Needed: 240 a year, four per machine. The part closes one side of a grease-filled worm gear housing and holds the axle's bearing and seal.

Distances run outward from the housing's mid-plane.
- Housing: bore 137 mm, ending at 43, with six M5 threads on a 150 mm circle.
- A 6 mm side plate with a 139 mm bore lies on the housing, from 43 to 49.
- Bearing 30 × 55 × 13 mm from 34 to 47, with a shim of about 0.3 mm behind it. Shims are tried by hand, so the outer ring must slide.
- Lip seal 30 × 42 × 7 mm, outside the bearing.
- A 42 mm wheel hub turns from 57 outward, and a cover leaves a 164 mm opening.
- Load: up to 6 kN radial and 2.5 kN axial.
- Grease must stay in, and grit and spray out. Low mass counts.

Bearing seat, seal seat and spigot must share one axis, so the cap is turned from 6061-T6. The fits are masked when it is anodised.

The 136.9 mm spigot centres the cap in the housing. Its O-ring groove lies at 36.8 to 40.2, inside the housing's bore and short of the side plate. A step of 138.9 mm fills the plate's bore, and a 160 mm flange, 5 mm thick, takes the six screws.

The bearing seat is 55.01 mm, so the ring slides by hand while shims are tried. A lip of 48 mm bore stops shim and ring; the six screws take the axial load at 0.4 kN each. The seal sits in a boss that ends at 56, 1 mm short of the turning hub.

A solid cap would be heavy. An annular well from 64 to 128 mm diameter leaves a 4.5 mm wall round the bearing and a 5 mm web outside.

A 3 mm web would be too thin. The radial load would act 12 mm inward of its middle, and together with the axial load bend it to about 255 MPa at the bearing's wall; 6061-T6 yields at 276, and a sharp corner in the well would raise the stress further. So the web is 5 mm thick and the well ends at 49, with 2 mm radii at its floor: the bending stress is about 90 MPa, for some 50 g more.

CAD program (build123d, mm):

```python
"""Bearing cap. It slides over the bearing's outer ring, so that shims can be tried."""

import math
from build123d import *

WIDE_FIT = 0.12
RING_PLAY = 0.01
SHIM = 0.3  # rings of 0.1 to 0.6 are chosen to set the end play of axle and worm
LEAD = 0.5  # lead-in chamfer
CLEAR = {3: 3.4, 4: 4.5, 5: 5.5, 6: 6.6, 8: 9, 12: 13.5, 16: 17}
INSIDE, PLATE_T = 43, 6  # half the room between the side plates
OUTSIDE = INSIDE + PLATE_T
HOUSING_BORE = 137
CAP_PCD = 150
PLATE_BORE = HOUSING_BORE + 2  # wider than the cap's O-ring, which meets only the housing's lead-in
BEARING_D = 55
BEARING_W = 13
AXLE_SEAL_D = 42
AXLE_SEAL_W = 7
AXLE_BEARING = 34
CAP_D, CAP_FLANGE, CAP_END, CAP_WELL, CAP_WEB, CAP_WELL_R = 160, 54, 56, (64, 128), 5, 2  # the web carries the bearing's load, so the well's floor has radii
O_RING_Y, O_RING_D, O_RING_W = 38.5, HOUSING_BORE - 4, 3.4
UP = (0, 0, 1)
REAR = (1, 0, 0)
RIGHT = (0, 1, 0)


def at(point, out=UP, across=None):
    """A place whose Z points along out."""
    return Plane(point, across or (RIGHT if abs(out[0]) > 0.9 else REAR), out).location


def circle_of(pcd, count, start=0.0):
    turns = [math.radians(start + 360 * k / count) for k in range(count)]
    return [(pcd / 2 * math.cos(t), pcd / 2 * math.sin(t)) for t in turns]


def outline(points, plane=Plane.XY):
    """A face through corners (u, v) or (u, v, radius)."""
    face = Face(Wire.make_polygon([(*p[:2], 0) for p in points]))
    for u, v, radius in (p for p in points if len(p) > 2):
        face = face.fillet_2d(radius, [face.vertices().sort_by_distance((u, v, 0))[0]])
    return plane * (face if face.normal_at().Z > 0 else -face)


def half_section(*points):
    """The half section of a turned piece, from corners (diameter, z) or (diameter, z, chamfer)."""
    corners, cut = [Vector(p[0] / 2, p[1]) for p in points], []
    for k, (point, corner) in enumerate(zip(points, corners)):
        sides = (corners[k - 1], corners[(k + 1) % len(corners)])
        cut += [corner + (s - corner).normalized() * point[2] for s in sides] if len(point) > 2 else [corner]
    return outline([(c.X, c.Y) for c in cut], Plane.XZ)


def sink(places, *points):
    """Cuts a turned hollow at each place."""
    with Locations(*places):
        add(Solid.revolve(half_section(*points), 360, Axis.Z), mode=Mode.SUBTRACT)


def drilled(places, d, depth, lead=0.0):
    mouth = [(d + 2 * lead, 0), (d, -lead)] if lead else [(d, 0)]
    sink(places, (0, 0), *mouth, (d, -depth), (0, -depth))


CAP_SCREWS = circle_of(CAP_PCD, 6, 30)

spigot, step, seat, near, far = HOUSING_BORE - WIDE_FIT, PLATE_BORE - WIDE_FIT, AXLE_BEARING + BEARING_W + SHIM, O_RING_Y - O_RING_W / 2, O_RING_Y + O_RING_W / 2
outside = [(spigot, AXLE_BEARING, LEAD), (spigot, near), (O_RING_D, near), (O_RING_D, far), (spigot, far), (spigot, INSIDE + 0.5), (step, INSIDE + 0.5, LEAD), (step, OUTSIDE), (CAP_D, OUTSIDE), (CAP_D, CAP_FLANGE, LEAD)]
boss = [(BEARING_D + 5, CAP_FLANGE), (BEARING_D + 5, CAP_END, LEAD), (AXLE_SEAL_D, CAP_END, LEAD), (AXLE_SEAL_D, CAP_END - AXLE_SEAL_W), (BEARING_D - 7, CAP_END - AXLE_SEAL_W), (BEARING_D - 7, seat),
        (BEARING_D + RING_PLAY, seat), (BEARING_D + RING_PLAY, AXLE_BEARING, LEAD)]
with BuildPart() as cap:
    revolve(half_section(*outside, *boss))
    revolve(outline([(d / 2, AXLE_BEARING) for d in CAP_WELL] + [(d / 2, CAP_FLANGE - CAP_WEB, CAP_WELL_R) for d in CAP_WELL[::-1]], Plane.XZ), mode=Mode.SUBTRACT)
    drilled([at((x, y, CAP_FLANGE)) for x, y in CAP_SCREWS], CLEAR[5], CAP_FLANGE - OUTSIDE)

result = cap.part
```
